The elbow actuator of a robot arm must be held on the end of the upper link, off to one side, so that the forearm can fold flat over it. One per arm, ten a year.

Datum: the elbow axis (z), midway between the actuator's screw rows; x points out along the link, y up.
- Link end: a flat plate at x = −38, centred at y = −30, with 4.5 mm holes at y = −20 and −40, z = ±16, screwed from behind.
- Actuator: 54 mm square case with 5 mm corner radii, turned 45° about z. The face that looks forward and down has M3 threads 20 mm either side of its middle, at z = ±18.
- Forearm: swings from folded back, over the top, to 45° below straight. Its cross-piece passes 43 mm from the axis.

The elbow's torque peaks at 40 N·m.

The forearm sweeps everything above and in front, so the metal has to come from behind and below. That gives a block on the link's end with a cheek running forward under the actuator at 45°.

The case's torque bends the cheek, most at its root. There I make it 10 mm thick and 48 mm wide. Across the two countersinks, 34.4 mm of width is left, and 40 N·m gives about 70 MPa, easy for 6061-T6. Toward the tip the bending fades, and the cheek steps down to 6 mm. At the forearm's lowest position its cross-piece faces the cheek with 6 mm between them. The M3 screws are countersunk to keep that gap.

The block is 40 mm high at the link and has four M4 threads, 8.5 mm deep. The most loaded screw sees about 600 N.

The whole outline is one profile along z, so it is milled from solid in one pass round, then drilled and tapped in a jig and anodised. A 7.5 mm radius fills the inner corner, where the case's own corner is rounded.

The part in build123d (millimetres):

```python
"""Elbow saddle. Its origin is on the elbow's axis; the actuator lies on the cheek at 45 degrees."""

from collections import namedtuple
from math import sqrt
from build123d import *

X = Vector(1, 0, 0)
Z = Vector(0, 0, 1)
PITCH = {2: 0.4, 2.5: 0.45, 3: 0.5, 4: 0.7, 5: 0.8, 6: 1, 8: 1.25}
CLEAR = {2: 2.4, 2.5: 2.9, 3: 3.4, 4: 4.5, 5: 5.5, 6: 6.6, 8: 9}
SUNK_HEAD = 2.24  # ISO 10642, times the thread
OFFSET = 30
Servo = namedtuple("Servo", "side corner horn_d pcd race gear_d gear_length room post column first_row link_m link_pcd dowel dowel_pcd ring_pin ratio")
LARGE = Servo(54, 5, 46, 38, (25, 41, 8), 42, 24, 49, 21, 20, 24, 4, 16, 4, 18, (5, 12), 502)
ROW_PITCH = 12
SADDLE_BACK, SADDLE_CHEEK, SADDLE_TIP, SADDLE_GAP, SADDLE_WIDTH, SADDLE_ROWS, SADDLE_SCREWS = 38, 6, 25, 3, 48, (1, 4), (16, 10)
SADDLE_ROOT, SADDLE_STEP = 10, (6, 12)  # the cheek is thicker where it bends most
Bore = namedtuple("Bore", "kind at out d depth more")


def frame(at, z, x=None):
    return Plane(origin=at, z_dir=z, x_dir=x).location


def pair(v):
    return (-v, v)


def tapped(m, points, depth, out=Z, pitch=None):
    """Blind threads; the tap drill goes two pitches further."""
    return [Bore("tap", Vector(p), out, m, depth, pitch or PITCH[m]) for p in points]


def sunk(m, points, depth, out=Z):
    return [Bore("sink", Vector(p), out, CLEAR[m], depth, round(SUNK_HEAD * m + 0.05, 1)) for p in points]


def drill(holes):
    """Cuts these holes in the piece being built."""
    tools = []
    for h in holes:
        r = h.d / 2
        side = [(r, 0), (r, h.depth), (0, h.depth)]
        if h.kind == "tap":
            core, end = (h.d - h.more) / 2, h.depth + 2 * h.more
            side = [(r, 0), (r, h.depth), (core, h.depth), (core, end), (0, end + 0.6 * core)]
        elif h.kind == "dowel":
            core, end = h.more / 2, h.depth + 0.5
            side = [(r, 0), (r, h.depth), (core, h.depth), (core, end), (0, end + 0.6 * core)]
        elif h.kind == "sink":
            side = [(h.more / 2, 0), (r, h.more / 2 - r), *side[1:]]
        elif h.kind == "seat":
            side = [(h.more[0] / 2, 0), (h.more[0] / 2, h.more[1]), (r, h.more[1]), *side[1:]]
        section = Face(Wire.make_polygon([(u, 0, -w) for u, w in [(0, 0), *side]]))
        tools.append(frame(h.at, h.out) * Solid.revolve(section, 360, Axis.Z))
    with Locations(Pos()):
        add(tools, mode=Mode.SUBTRACT)


def outline(corners, plane=Plane.XY):
    """A face from corners (u, v) or (u, v, radius)."""
    with BuildSketch(plane) as sketch:
        with BuildLine():
            Polyline(*[c[:2] for c in corners], close=True)
        make_face()
        for c in corners:
            if len(c) > 2 and c[2]:
                fillet(sketch.vertices().sort_by_distance((*c[:2], 0))[0], c[2])
    return sketch.sketch


CHEEK_OUT, CHEEK_BACK = Vector(1, -1).normalized(), Vector(-1, -1).normalized()


def on_saddle(out, back):
    return tuple(CHEEK_OUT * out + CHEEK_BACK * back)[:2]


SADDLE_CSK = [
    h for back, t in ((LARGE.column, SADDLE_ROOT), (-LARGE.column, SADDLE_CHEEK))
    for h in sunk(3, [(*on_saddle(LARGE.side / 2 + t, back), z) for z in pair(ROW_PITCH * (SADDLE_ROWS[1] - SADDLE_ROWS[0]) / 2)], t, CHEEK_OUT)
]
SADDLE_HOLES = SADDLE_CSK + tapped(4, [(-SADDLE_BACK, y - OFFSET, z) for y in pair(SADDLE_SCREWS[1]) for z in pair(SADDLE_SCREWS[0])], 8.5, -X)

seat, top, low = LARGE.side / 2, 20 - OFFSET, -20 - OFFSET
corners = [
    (-SADDLE_BACK, top), (-(seat + SADDLE_GAP) * sqrt(2) - top, top), (*on_saddle(seat, seat + SADDLE_GAP), 7.5), on_saddle(seat, -SADDLE_TIP),
    on_saddle(seat + SADDLE_CHEEK, -SADDLE_TIP), (*on_saddle(seat + SADDLE_CHEEK, -SADDLE_STEP[1]), 7.5), on_saddle(seat + SADDLE_ROOT, -SADDLE_STEP[0]),
    ((seat + SADDLE_ROOT) * sqrt(2) + low, low), (-SADDLE_BACK, low),
]
with BuildPart() as saddle:
    extrude(outline(corners), SADDLE_WIDTH / 2, both=True)
    drill(SADDLE_HOLES)

result = saddle.part
```
